Two top-hung flaps on a cabinet are propped open by slotted stays. This part holds the fixed pin of each stay.

It is welded to the rear of a recess plate, beside a window, and stands on a steel ledge. Datum is the corner where ledge and plate's rear face meet, at the recess's side wall. The plate leaves a border 20 wide between wall and window. The pin is an M6 shoulder screw with its axis level and parallel to the plate, 131.75 above the ledge and 22 behind the plate. Its shoulder seats 36 in from the wall, facing the window's middle, as the stay passes through the window.

One flap has its stay on the left, the other on the right; one drawing should serve both. The stay pushes with about 165 N, and pulls with up to 700 N if wind throws the flap open. 200 a year.

The pin must stand inside the window while the weld lies on its border, so the part has to be an L. Rolled angle of 31.75 × 6.35 in S235 is that already. One leg lies flat on the plate and covers about 16 of the 20 mm border. The other stands up at 36 from the wall and carries the pin 22 out.

Its thickness gives the M6 screw six turns. The stay's pull lies in the plane of this leg, which hardly bends.

To serve both hands, the lug has two threads, 34.25 above and below its middle. With a length of 195, the upper one comes 131.75 above the ledge whichever end is down. Turned over, the same piece fits the other side, and one thread stays unused.

It is sawn, drilled and tapped, then welded on and powder coated with the panel, with both threads plugged.

The model, in FreeCAD:

```python
"""Stay lug, with a thread for each hand.
The origin is the heel at half length: on the plate's rear face, 36 in from the recess's side wall and 97.5 above the ledge.
x runs toward that wall, y along the lug, z out from the plate."""

import FreeCAD as App
import Part
from FreeCAD import Vector

LEAF_GAP = 2.5
FLAP_TOP = 813
LATCH_Z = 480
FLAP_AXIS_Z = FLAP_TOP - LEAF_GAP / 2
CAM_REACH = 45
CAM_LAP = 15
KEEPER, KEEPER_T, KEEPER_Z = 31.75, 6.35, LATCH_Z - CAM_REACH + CAM_LAP  # leg and thickness of the rolled angle, for lug and ledge alike; height of the ledge's top
STAY_FRAME_DROP = 230
STAY_LUG_L = 195
STAY_LUG_HOLE = 22
STAY_LUG_V = FLAP_AXIS_Z - STAY_FRAME_DROP - KEEPER_Z - STAY_LUG_L / 2


def rolled_angle(leg, t):
    """Section of an equal angle with its heel at the origin."""
    points = [(0, 0), (leg, 0), (leg, t), (t, t), (t, leg), (0, leg), (0, 0)]
    return Part.Face(Part.makePolygon([Vector(x, 0, z) for x, z in points]))


section = rolled_angle(KEEPER, KEEPER_T).translated(Vector(0, -STAY_LUG_L / 2, 0))
part = section.extrude(Vector(0, STAY_LUG_L, 0))
for v in (-STAY_LUG_V, STAY_LUG_V):
    part = part.cut(Part.makeCylinder(6 / 2, KEEPER_T + 2, Vector(-1, v, STAY_LUG_HOLE), Vector(1, 0, 0)))

result = part
Part.show(result)
```
